We are looking for the impeller of a pool robot's suction pump. It draws filtered water up through a duct and throws it out of the top; the jet also holds the robot to the wall. Aim for 14 m³/h or more, against about 0.06 bar.

Heights are from the motor's face.
- Shaft: upright, 8 mm, with a flat that leaves 7 mm over the last 12 mm. It ends at 26.5 mm and is tapped M4 for an 8 mm pan head screw.
- Shaft seal housing: up to 11.8 mm.
- Duct: bore 68.4 mm at 21 mm, 68 mm at 37 mm. Guard vanes start at 86 mm.
- Motor: 2,800 rpm, anticlockwise from above, 0.18 N m rated and 0.3 N m peak.

Fine sand under 0.1 mm may pass. The water is chlorinated or salt. 10,000 a year.

Much flow at little pressure, in a straight duct, asks for a propeller. I make it 66 mm across, 1 mm clear of the bore. With a 15 mm hub the open ring is 3,240 mm², and a pitch of 39 mm at 46.7 turns a second sweeps 5.9 l/s, or 21 m³/h. The 14 m³/h asked for is two thirds of that, which leaves room for slip; a tank test must prove it.

PP with 30% glass resists pool chemicals and keeps the blades stiff. There are three, each spanning 84°. They cover 252° and never overlap seen from above, so a plain two-part mould releases them without slides. The hub has to release too, and under the blades' high ends the lower mould half forms it up to 29.5 mm. A hub that narrowed upward from 19.5 mm would be up to 0.1 mm slimmer in radius there than below, and that half would catch. So it stays 15 mm across from 19.5 to 30 mm, and tapers only above that. At the hub they are 2.2 mm thick measured upright, which is 1.7 mm square to the sloping blade, and their edges thin to 0.6 mm at the tip to cut drag. The screw line is left-handed, which lifts water at this direction of turning.

A socket with a flat takes the torque, so the M4 screw only holds the hub down. Its head sits in a well in the hub.

CAD program (CadQuery, mm):

```python
"""Impeller."""

import math
import cadquery as cq


def polar(r, degrees):
    return r * math.cos(math.radians(degrees)), r * math.sin(math.radians(degrees))


WALL = 2.5
SHAFT_D = 8
SHAFT_FLAT = 7
SHAFT_L = 26.5
FLAT_L = 12
IMPELLER_D, HUB_D, BLADES, BLADE_ARC, BLADE_PITCH, BLADE_T, BLADE_EDGE = 66, 15, 3, 84, 39, 2.2, 0.6


def tan(degrees):
    return math.tan(math.radians(degrees))


def turned(profile):
    """A body of revolution about z from (radius, z) corners."""
    return cq.Workplane("XZ").polyline(profile).close().revolve(360, (0, 0, 0), (0, 1, 0))


def flatted(z0, z1, play=0.0, draft=0):
    """The end of a motor's shaft, 8 with a flat at 7; with play and draft, the socket for it."""
    r, flat, lean = (SHAFT_D + play) / 2, SHAFT_FLAT - SHAFT_D / 2 + play / 2, (z1 - z0) * tan(draft)
    beyond_flat = (
        cq.Workplane("XZ")
        .polyline([(flat + lean, z0), (SHAFT_D, z0), (SHAFT_D, z1), (flat, z1)])
        .close()
        .extrude(SHAFT_D, both=True)
    )
    return turned([(0, z0), (r + lean, z0), (r, z1), (0, z1)]).cut(beyond_flat)


def blade(k, r0, r1):
    """A twisted vane between two radii on the impeller's left-handed screw line; its leading and trailing edges thin toward the tip."""
    sections = []
    for n in range(5):
        angle = BLADE_ARC * n / 4
        z = SHAFT_L - 5 + BLADE_PITCH * angle / 360
        root, tip = BLADE_T / 2, (BLADE_EDGE + (BLADE_T - BLADE_EDGE) * n * (4 - n) / 4) / 2
        corners = [
            cq.Vector(*polar(r, 360 * k / BLADES - angle), z + h)
            for r, h in ((r0, -root), (r1, -tip), (r1, tip), (r0, root))
        ]
        sections.append(cq.Wire.makePolygon(corners, close=True))
    return cq.Workplane(obj=cq.Solid.makeLoft(sections))


# The hub stays straight until it is past the blades' undersides, up to which the lower mould half forms it
impeller = turned([
    (0, SHAFT_L - FLAT_L + 0.4),
    (HUB_D / 2 - 0.3, SHAFT_L - FLAT_L + 0.4),
    (HUB_D / 2, SHAFT_L - 7),
    (HUB_D / 2, SHAFT_L + 3.5),
    (HUB_D / 2 - 0.15, SHAFT_L + 8),
    (0, SHAFT_L + 8),
])
for k in range(BLADES):
    impeller = impeller.union(blade(k, HUB_D / 2 - 1, IMPELLER_D / 2))

screw_hole = turned([
    (0, SHAFT_L),
    (4.3 / 2, SHAFT_L),
    (4.3 / 2, SHAFT_L + WALL),
    (9.4 / 2 - (8 - WALL) * tan(0.75), SHAFT_L + WALL),
    (9.4 / 2, SHAFT_L + 8),
    (0, SHAFT_L + 8),
])
impeller = impeller.cut(flatted(SHAFT_L - FLAT_L, SHAFT_L, 0.04, 0.5)).cut(screw_hole)

result = impeller
```
